A drive tray is levered in and out of its plug against this piece, which is fixed to the outside of the tray's housing.

Datum: X back from the card bracket's face, Y from the tray's centre line, Z from the board's underside.

The housing's wall has its outer face at Y 39 and two M2 threads at X 10.5 and 16.5, Z 8.8. It is open in front of X 7.4. Two zinc hook noses, 1.4 wide and 0.8 in radius, at Z 5.7 and 11.7, press forwards on a face at X 5.9, centred on Y 36.9, and slide across it. On removal a heel 7.5 wide, centred on Z 7.7, presses backwards on a face at X 4.9, reaching Y 36.5 to 36.9. The tray's rail passes at Y 35.7 with 0.2 play.

Normal force is 60 N, and 130 N if the user forces a jammed drive. 5,000 swaps, greased. We need 20,000 a year.

An L of 1.0 strip does it: one leg lies on the wall under two M2 screws, and the other drops through the open mouth as a lip ending at Y 35.9. At 11 wide it covers both noses and the heel.

The lip's load acts at most 3.6 mm from the middle of the fixed leg, when the noses reach the lip's end. The weakest section is at the first screw hole, 8.8 wide: 130 × 3.6 / 1.47 = 320 MPa.

Contact pressure is harder on the material. Two narrow noses at 130 N come to about 1,100 MPa along their lines by the elastic formula. The zinc yields before that, so each nose presses itself a flat about 0.1 mm wide, and the lip must stay hard and smooth under it for 5,000 swaps. So I take 420 stainless, stamped in a small progressive die, hardened and tumbled, which also takes the burr off the sliding edges. The lip's back is flat for the noses to slide on. The inner bend radius is 1.5, gentle for a steel that is to be hardened.

The part in CadQuery (millimetres):

```python
"""Strike. Z 0 is its middle, 8.8 above the board's underside."""

import cadquery as cq

M2_CLEAR = 2.2
DRIVE_ROOM = 70.4
PAN_T = PAN_R = 0.5
PAN_Y = DRIVE_ROOM / 2 + PAN_T
CAGE_T = 1
CAGE_Y = 38
SIDE_PLAY = 0.2
GUIDE_Y = PAN_Y + SIDE_PLAY
STRIKE_T = 1
STRIKE_R = 1.5
STRIKE_X0 = 4.9
STRIKE_X1 = 20
STRIKE_W = 11
STRIKE_SCREWS = (10.5, 16.5)

y = CAGE_Y + CAGE_T
outer_r = STRIKE_R + STRIKE_T
strike = (
    cq.Workplane("XY")
    .moveTo(STRIKE_X1, y + STRIKE_T)
    .lineTo(STRIKE_X0 + outer_r, y + STRIKE_T)
    .tangentArcPoint((STRIKE_X0, y + STRIKE_T - outer_r), relative=False)
    .lineTo(STRIKE_X0, GUIDE_Y)
    .lineTo(STRIKE_X0 + STRIKE_T, GUIDE_Y)
    .lineTo(STRIKE_X0 + STRIKE_T, y - STRIKE_R)
    .tangentArcPoint((STRIKE_X0 + outer_r, y), relative=False)
    .lineTo(STRIKE_X1, y)
    .close()
    .extrude(STRIKE_W / 2, both=True)
)
screws = (
    cq.Workplane("XZ", origin=(0, y, 0))
    .pushPoints([(x, 0) for x in STRIKE_SCREWS])
    .circle(M2_CLEAR / 2)
    .extrude(-STRIKE_T)
)

result = strike.cut(screws)
```
